Job: carry a 73 g fan rotor at 6,200 rpm for 40,000 hours. Heights are in mm from the lower bearing's lower face. Two ball bearings with 4 mm bores lie at 0 to 4 and 12.8 to 16.8. A brass bush with a 3.96 mm bore holds the shaft from −8.3 to −3.2 and turns with it. Between bush and lower bearing a spring pushes with 5 N, and this force must reach the upper inner ring through the shaft, a 0.3 mm shim and a DIN 471 circlip for 4 mm shafts, 0.4 thick. Both inner rings have to follow the spring, so that no play is left. Shocks reach 20 g; they can lift the rotor 0.5 mm against the spring, until a sleeve on the bush meets the lower bearing's outer ring. A label closes the housing at 19.6 and must not be touched. 200,000 a year.

The inner rings must creep along the shaft under only 5 N, so it is ground to 3.99 mm, 0.01 mm under their bore. The same diameter is 0.03 mm tight in the bush, so one plain ground size does both jobs.

Rings that slide can also wear their seat. I therefore take stainless steel 420 and harden it before grinding.

The circlip's groove is the standard one, 3.8 mm in diameter and 0.5 mm wide, with its upper flank at 17.5 mm. Shim and clip then fill the space above the bearing. In a shock the flank carries 5 + 0.073 × 20 × 9.81 = 19 N on about 1.2 mm², or 16 MPa.

The shaft runs from −8.9 to 18.6 mm. That fills the whole bush, leaves 1.1 mm of steel beyond the groove and keeps 1 mm off the label. A 20 g shock toward the label pulls with 14 N, more than the spring's 5 N, and lifts the rotor by its 0.5 mm; 0.5 mm is then left. Chamfers of 0.3 mm at both ends help it into bush and bearings.

CAD program (FreeCAD, mm):

```python
"""Shaft. z = 0 lies 13.2 mm below the lower bearing's lower face."""

import FreeCAD as App
import Part
from FreeCAD import Vector

BEARING_BORE = 4
BEARING_W = 4
BEARINGS_Z = (13.2, 26)
SHAFT_D, SHAFT_Z, CHAMFER = BEARING_BORE - 0.01, (4.3, 31.8), 0.3  # it slides in the inner rings, so that the spring can preload them
GROOVE_D = 3.8
GROOVE_W = 0.5
CLIP_T = 0.4
SHIM_T = 0.3
SHIM_Z = BEARINGS_Z[1] + BEARING_W
CLIP_Z = SHIM_Z + SHIM_T


def turned(*profile):
    """A round piece from its (diameter, z) corners."""
    points = [Vector(d / 2, 0, z) for d, z in profile]
    face = Part.Face(Part.makePolygon(points + points[:1]))
    return face.revolve(Vector(0, 0, 0), Vector(0, 0, 1), 360)


(low, high), flank = SHAFT_Z, CLIP_Z + CLIP_T

result = turned(
    (0, low),
    (SHAFT_D - 2 * CHAMFER, low),
    (SHAFT_D, low + CHAMFER),
    (SHAFT_D, flank - GROOVE_W),
    (GROOVE_D, flank - GROOVE_W),
    (GROOVE_D, flank),
    (SHAFT_D, flank),
    (SHAFT_D, high - CHAMFER),
    (SHAFT_D - 2 * CHAMFER, high),
    (0, high),
)
Part.show(result)
```
